Two lithium cells lie side by side in a robot's battery box; this part joins them in series at one end. Heights are from the box's back, y from its middle.

- Two plastic ribs stand across the cells' ends, 1.8 thick at the top and 2.1 at the floor. Each has a seat 8.4 wide, centred at y ±11.5, top at 16.
- On each rib's cell side is a barb 2.4 wide, from 3.7 to 5.5, 0.6 proud.
- Gussets behind the ribs reach up to 10.6. The end wall is 2.8 behind the ribs' middle.
- Cell axes: y ±9.8, height 11. One cell touches with its 6.6 mm button. The other presses through a coil spring of 6.6 bore, soldered on at y 11.5.

Current is up to 4 A and spring force 4 to 12 N. Cells are changed often. We need 5,000 a year, fitted without tools.

Contact, spring seat and link can be one strip. I use 0.3 mm phosphor bronze, which springs and conducts, stamped and formed, then nickel plated so that it takes solder and doesn't tarnish.

Two saddles, 8.2 wide, drop over the ribs. Their legs are 1.8 apart, so they spring on the thicker foot of the rib. A 2.8 × 2.1 window in each long leg snaps over the barb.

The short legs end at height 11, just above the gussets. Between them runs a web 4 high, behind the ribs and away from the cells. Its resistance is 0.12 µΩ m × 14.8 mm / (4 × 0.3 mm²) = 1.5 mΩ, or 6 mV at 4 A.

Each long leg has a pip 0.4 high, 6.4 across at its foot. One centres the spring; the other meets the cell's button. A 1.6 mm hole in each short leg takes the die's pilot.

The model, in FreeCAD:

```python
"""Cell bridge."""

import math

import FreeCAD as App
import Part
from FreeCAD import Vector

BOX_FLOOR = 1.8
CELL_D = 18.4
CELL_Z = BOX_FLOOR + CELL_D / 2
PIP_D, PIP_H = 5.6, 0.4                                           # it centres a spring or meets a cell's button
RIB_T = 1.8
RIB_H = 16
CONTACT_T, CONTACT_R, CONTACT_W, CONTACT_Y, CONTACT_FOOT, CONTACT_HEEL, BRIDGE_WEB = 0.3, 0.6, 8.2, 11.5, 2.4, 11, 4
WIRE_HOLE, WIRE_HOLE_Z = 1.6, 13                                  # in each short leg, for the die's pilot; no wire goes here
BARB_Z = (3.7, 5.5)
CONTACT_WINDOW = (2.8, 2.1)


def block(xs, ys, zs):
    return Part.makeBox(xs[1] - xs[0], ys[1] - ys[0], zs[1] - zs[0], Vector(xs[0], ys[0], zs[0]))


def both(half):
    return -half, half


def contact_line(offset, y):
    """The middle line of a contact, moved outwards by offset: a saddle over a rib at x = 0, with its long leg towards +x."""
    side, top = RIB_T / 2 + CONTACT_T / 2 + offset, RIB_H + CONTACT_R + offset
    r = CONTACT_R + CONTACT_T / 2 + offset
    m = r * (1 - math.sqrt(0.5))
    p = [Vector(x, y, z) for x, z in (
        (-side, CONTACT_HEEL), (-side, top - r), (-side + m, top - m), (-side + r, top),
        (side - r, top), (side - m, top - m), (side, top - r), (side, CONTACT_FOOT))]
    return [
        Part.LineSegment(p[0], p[1]).toShape(),
        Part.Arc(p[1], p[2], p[3]).toShape(),
        Part.LineSegment(p[3], p[4]).toShape(),
        Part.Arc(p[4], p[5], p[6]).toShape(),
        Part.LineSegment(p[6], p[7]).toShape(),
    ]


def contact_window_z():
    return BARB_Z[0] - 0.1 + CONTACT_WINDOW[1] / 2


def contact_window(y):
    width, height = CONTACT_WINDOW
    z = contact_window_z()
    window = block((0, RIB_T), (y - width / 2, y + width / 2), (z - height / 2, z + height / 2))
    corners = [e for e in window.Edges if abs(e.CenterOfMass.x - RIB_T / 2) < 0.01]
    return window.makeFillet(0.2, corners)


def contact_strip(legs):
    """legs: the y of each long leg, with its pip and its window."""
    end = max(legs) + CONTACT_W / 2
    outer = contact_line(CONTACT_T / 2, -end)
    inner = contact_line(-CONTACT_T / 2, -end)
    inside, outside = RIB_T / 2, RIB_T / 2 + CONTACT_T
    foot = Part.LineSegment(Vector(outside, -end, CONTACT_FOOT), Vector(inside, -end, CONTACT_FOOT)).toShape()
    heel = Part.LineSegment(Vector(-inside, -end, CONTACT_HEEL), Vector(-outside, -end, CONTACT_HEEL)).toShape()
    profile = Part.Wire([*outer, foot, *reversed(inner), heel])
    strip = Part.Face(profile).extrude(Vector(0, 2 * end, 0))

    pips, cuts = [], []
    for y in legs:
        for x, shapes in ((outside, pips), (inside, cuts)):
            shapes.append(Part.makeCone(PIP_D / 2 + PIP_H, PIP_D / 2, PIP_H, Vector(x, y, CELL_Z), Vector(1, 0, 0)))
        cuts.append(contact_window(y))
        cuts.append(Part.makeCylinder(WIRE_HOLE / 2, RIB_T, Vector(0, y, WIRE_HOLE_Z), Vector(-1, 0, 0)))
    strip = strip.multiFuse(pips).removeSplitter()
    for shape in cuts:
        strip = strip.cut(shape)
    return strip


part = contact_strip(both(CONTACT_Y))
part = part.cut(block((-RIB_T, RIB_H), both(CONTACT_Y - CONTACT_W / 2), (CONTACT_HEEL + BRIDGE_WEB, RIB_H + 1)))
part = part.cut(block((0, RIB_H), both(CONTACT_Y - CONTACT_W / 2), (0, RIB_H)))

result = part.removeSplitter()
Part.show(result)
```
